Design the front and top of a cover for the cable connectors beside a welding robot's base. It keeps off spatter and knocks. Sixty a year.

Zero is the robot's swivel axis at deck level: x toward the wall, y along the track, z up.
- Connector panel: x = 400, y −300 to −80, 370 high. Plugs reach 80 mm from it toward the robot, and their cables run on to the axis.
- The robot's turning disc, radius 268, starts at z = 434.
- The fixed base below it fills a 590 mm square about the axis, up to z = 150.
- The back sheet stands at y = −60 from x = 305 to 543, and an end sheet closes x = 543. Both are welded on.
- A flat lid, x 192 to 525, z 20 to 420, closes the front. It has six M4 screws at x 205 and 512, z 35, 220 and 405, in rivet nuts with 6.1 mm bodies.
- Deck threads: M6 at x 340 and 510, y = −337.

Fitters must reach the plugs with the cover in place.

A cover that only keeps off spatter can be thin, so this is 2 mm DC01, laser-cut and folded. One sheet makes top, front and a 30 mm foot with two bends. The foot takes the two M6 screws, and the back and end sheets are welded on.

The front stands at y = −320, clear of the base, and the top at z = 435, which leaves 63 mm inside over the panel. That top is level with the turning disc, so the corner nearest the robot is cut away: between x = 185 and 305 only a strip in front of y = −215 remains. Its nearest corner is 284 mm from the axis, 16 mm clear of the disc.

The front has a 273 × 340 mm opening, through which hands reach the plugs. It leaves a 30 mm rim under the lid, and six 6.1 mm holes in that rim take the rivet nuts.

The model, in OpenSCAD:

```openscad
// Plug box. Here z counts from the floor, so the deck, the brief's zero, lies at z = 450.

$fn = 96;
eps = 0.01;

CLEAR_6 = 6.6;
SHEET = 2;
RIVET_NUT_4 = 6.1;  // hole for threads in thin walls
DECK_Z = 450;
FOOT = 30;
PLUG_BOX_X = [305, 543];
PLUG_BOX_Y = [-320, -60];
PLUG_BOX_TOP = 885;
PLUG_BOX_WING = [185, -215];
PLUG_BOX_HOLES = [for (x = [340, 510]) [x, PLUG_BOX_Y[0] - 17]];
PLUG_LID = [192, 525, 470, 870];
PLUG_LID_RIM = 30;
PLUG_LID_SCREWS = [for (x = [205, 512], z = [485, 670, 855]) [x, z]];

function arc(centre, r, from, to, steps = $fn / 4) =
    [for (i = [0 : steps]) let (a = from + (to - from) * i / steps) centre + r * [cos(a), sin(a)]];

module rect(u0, u1, v0, v1, r) {
    offset(r = r) offset(delta = -r)
        translate([u0, v0]) square([u1 - u0, v1 - v0]);
}

// The section of bent sheet, in y and z: roof, front wall and foot.
module plug_box_section() {
    near = PLUG_BOX_Y[0];
    far = PLUG_BOX_Y[1];
    low = DECK_Z + SHEET;
    inner = SHEET;
    outer = inner + SHEET;
    roof_bend = [near + outer, PLUG_BOX_TOP - outer];
    foot_bend = [near - inner, low + inner];

    polygon(concat(
        [[far, PLUG_BOX_TOP]],
        arc(roof_bend, outer, 90, 180),
        arc(foot_bend, inner, 0, -90),
        [[near - FOOT, low], [near - FOOT, DECK_Z]],
        arc(foot_bend, outer, -90, 0),
        arc(roof_bend, inner, 180, 90),
        [[far, PLUG_BOX_TOP - SHEET]]
    ));
}

// Cuts a sketch in x and z through the front wall.
module cut_front() {
    translate([0, PLUG_BOX_Y[0] + SHEET + eps, 0])
        rotate([90, 0, 0])
            linear_extrude(SHEET + 2 * eps) children();
}

difference() {
    translate([PLUG_BOX_WING[0], 0, 0])
        rotate([90, 0, 90])
            linear_extrude(PLUG_BOX_X[1] - PLUG_BOX_WING[0]) plug_box_section();

    // Behind the wing
    translate([0, 0, DECK_Z - eps])
        linear_extrude(PLUG_BOX_TOP - DECK_Z + 2 * eps)
            rect(0, PLUG_BOX_X[0], PLUG_BOX_WING[1], 50, 10);

    // Screws into the deck
    for (p = PLUG_BOX_HOLES)
        translate([p[0], p[1], DECK_Z - eps])
            cylinder(d = CLEAR_6, h = SHEET + 2 * eps);

    // Opening under the lid, and its rivet nuts
    cut_front()
        rect(PLUG_LID[0] + PLUG_LID_RIM, PLUG_LID[1] - PLUG_LID_RIM,
             PLUG_LID[2] + PLUG_LID_RIM, PLUG_LID[3] - PLUG_LID_RIM, 10);
    cut_front()
        for (p = PLUG_LID_SCREWS)
            translate(p) circle(d = RIVET_NUT_4);
}
```
